- Holds a mobile robot's battery down on the floor plate when the robot bumps over door sills.
- Battery: 8 kg, 160 mm wide and 150 mm high, with edges rounded to 5 mm. Its ends are held by other parts.
- Datum: the floor's top, under the battery's middle. M5 threads in the floor at 108 mm to either side.
- A 14 mm cable loom runs lengthwise 96 mm to the robot's right, 5 mm above the floor. It is tied down 105 mm ahead of the datum and 30 mm behind it, and stays when the battery is changed.
- A foam pad, 140 × 30 × 6 mm, lies between this part and the battery's top. Squeezed to 4 mm it presses with about 200 N.
- The robot's shell begins 174 mm above the floor.
- Fitters take the part off to change the battery.
- Dry indoor air; 600 a year.

The foam does the holding, so the strap has to be stiff enough to keep it squeezed. A woven belt would stretch and need a buckle. This is a hat-shaped bracket of 4 mm mild steel, 30 mm wide like the foam, laser cut and folded four times.

Its inside height is 154 mm, which leaves the foam its 4 mm. The 200 N is two and a half times the battery's weight. Over the top it bends the strap with at most 200 × (166 / 4 - 140 / 8) / 80 = 60 MPa. The top comes to 158 mm, 16 mm below the shell.

The legs stand 1 mm clear of the battery on each side, so they keep it from sliding without pinching it. The feet turn outward to the two M5 screws, where a key reaches them from above. On the right the loom runs from 89 to 103 mm out, with its top 19 mm above the floor. It would trap a foot that lay on the floor until the loom's ties were cut. So the right foot stands 25 mm up and passes over the loom with 6 mm to spare, and two screws do free the battery. The shorter leg still faces the battery's side from 34 mm up.

The right foot rests on a bought hexagon spacer, M5 × 25 and 8 mm across flats, which clears the loom by at least 0.4 mm. Its 8 mm stud goes into the floor's thread with thread lock, so that it stays when the screw above it is undone.

CAD program (OpenSCAD, mm):

```openscad
// Battery strap. The robot's right is toward -x.

$fn = 96;

BOTH = [1, -1];
CLEAR_5 = 5.5;  // ISO 273 clearance hole
BEND_R = 5;  // inside radius for the sheet thickness
WALL_T = 4;
BATTERY_W = 160;
BATTERY_H = 150;
STRAP_SCREW_X = 108;
STRAP_W = 30;
BATTERY_PLAY = 1;
FOAM_GAP = 4;
LOOM_SPACER_L = 25;  // carries the right foot over the loom

x = (BATTERY_W + WALL_T) / 2 + BATTERY_PLAY;
low = WALL_T / 2;
top = BATTERY_H + FOAM_GAP + low;
end = STRAP_SCREW_X + 9;

function unit(v) = v / norm(v);
function left(v) = [-v.y, v.x];

// The arc at a corner between directions d and e, shifted to the left by shift.
function bend(corner, d, e, radius, shift) =
    let (
        turn = atan2(cross(d, e), d * e),
        s = sign(turn),
        centre = corner - d * radius * tan(abs(turn) / 2) + s * radius * left(d),
        heading = atan2(d.y, d.x),
        steps = ceil($fn * abs(turn) / 360)
    )
    [for (i = [0 : steps])
        let (a = heading + turn * i / steps)
        centre - (s * radius - shift) * [-sin(a), cos(a)]];

// One face of the sheet, at a distance to the left of its middle line.
function side(middle, radius, shift) =
    let (
        n = len(middle),
        dirs = [for (i = [0 : n - 2]) unit(middle[i + 1] - middle[i])]
    )
    concat(
        [middle[0] + shift * left(dirs[0])],
        [for (i = [1 : n - 2])
            each bend(middle[i], dirs[i - 1], dirs[i], radius, shift)],
        [middle[n - 1] + shift * left(dirs[n - 2])]
    );

// The section of a sheet that is folded along its middle line.
module folded(middle, thickness, radius = BEND_R) {
    r = radius + thickness / 2;
    upper = side(middle, r, thickness / 2);
    lower = side(middle, r, -thickness / 2);
    polygon(concat(upper, [for (i = [len(lower) - 1 : -1 : 0]) lower[i]]));
}

// Holes through whatever lies within reach of the XY plane.
module pierce(points, diameter, reach = 5) {
    for (p = points)
        translate(p)
            cylinder(d = diameter, h = 2 * reach, center = true);
}

difference() {
    rotate([90, 0, 0])
        linear_extrude(STRAP_W, center = true)
            folded([
                [-end, LOOM_SPACER_L + low],
                [-x, LOOM_SPACER_L + low],
                [-x, top],
                [x, top],
                [x, low],
                [end, low]
            ], WALL_T);
    pierce([for (s = BOTH) [s * STRAP_SCREW_X, 0, 0]], CLEAR_5, LOOM_SPACER_L + 2 * WALL_T);
}
```
